- Keeps the inner rings of two 6900 ball bearings (10 x 22 x 6 mm) apart on the output shaft of a small planetary gearbox.
- The shaft is 10.004 mm where the bearings sit, and runs on at that size between them.
- The outer rings stand either side of a housing rib, 6.0 mm wide with a 19 mm bore.
- The inner rings are 13.8 mm outside.
- It turns with the shaft at 1,000 rpm, in grease. It passes no torque, only the axial force when the bearings are pressed home.
- Yearly need: 1,000.

The length is the one size that matters. If this ring were shorter than the 6.0 mm rib, pressing the inner rings together would pinch the outer rings against the rib and load the balls. At 6.1 mm the inner rings seat first and the bearings keep 0.1 mm of axial freedom.

The bore is 10.1 mm, so it slides over the 10.004 mm seat without a press. The outside is 12.4 mm: it bears on the inner rings only, 0.7 mm inside their edge, and stays 3.3 mm clear of the rib.

With no torque to carry, free-cutting steel is enough. The ring is turned and parted from bar, with 0.15 mm chamfers so that no burr holds it off the bearing faces.

The model, in build123d:

```python
"""Bearing spacer."""

import math
from build123d import *

def start(steps, index):
    """Where that step begins."""
    return sum(step[1] for step in steps[:index])


EDGE = 0.3  # lead-in chamfer
SPACER, SPACER_BORE = [(12.4, 6.1)], [(10.1, 6.1)]  # between the inner rings, a little longer than the rib between the outer ones
SLEEVE_EDGE = 0.15


def envelope(steps, inside=False):
    """The steps with their grooves filled."""
    ds, far, near = [step[0] for step in steps], (min if inside else max), (max if inside else min)
    return [(near(far(ds[:i + 1]), far(ds[i:])), *step[1:]) for i, step in enumerate(steps)]


def corners(steps, inside=False, edge=EDGE):
    """Radius and z along a stepped face without its grooves, chamfered where a corner stands out."""
    rows, way, points = envelope(steps, inside), (-1 if inside else 1), []
    for i, (d, size, *pitch) in enumerate(rows):
        for z, other, along in ((start(rows, i), i - 1, 1), (start(rows, i + 1), i + 1, -1)):
            rise = way * (d - rows[other][0]) / 2 if 0 <= other < len(rows) else math.inf
            c = min(0.6 if pitch and not inside else edge, rise) if d and rise > 0.1 else 0
            pair = [(d / 2 - way * c, z), (d / 2, z + along * c)][::along]
            points += [p for p in dict.fromkeys(pair) if rise and (not points or math.dist(p, points[-1]) > 1e-6)]
    return points


def grooves(steps, inside=False):
    """Start, width, floor diameter and rim diameter of each groove."""
    return [(start(steps, i), step[1], step[0], rim[0]) for i, (step, rim) in enumerate(zip(steps, envelope(steps, inside))) if step[0] != rim[0]]


def half_section(steps, inside=False, edge=EDGE):
    """What lies between the axis and a stepped face, to be revolved."""
    points = [p for p in corners(steps, inside, edge) if p[0]]
    with BuildSketch(Plane.XZ) as section:
        Polygon((0, points[0][1]), *points, (0, points[-1][1]), align=None)
        for z, width, floor, rim in grooves(steps, inside):
            with Locations((0 if inside else floor / 2, z)):
                Rectangle(floor / 2 if inside else rim, width, align=Align.MIN, mode=Mode.ADD if inside else Mode.SUBTRACT)
    return section.sketch


def bore_section(steps, edge=EDGE):
    return half_section(steps, True, edge)


steps = SPACER
bore = SPACER_BORE
edge = SLEEVE_EDGE

with BuildPart() as part:
    revolve(half_section(steps, edge=edge))
    if bore:
        revolve(bore_section(bore, min(edge, EDGE)), mode=Mode.SUBTRACT)

result = part.part
```
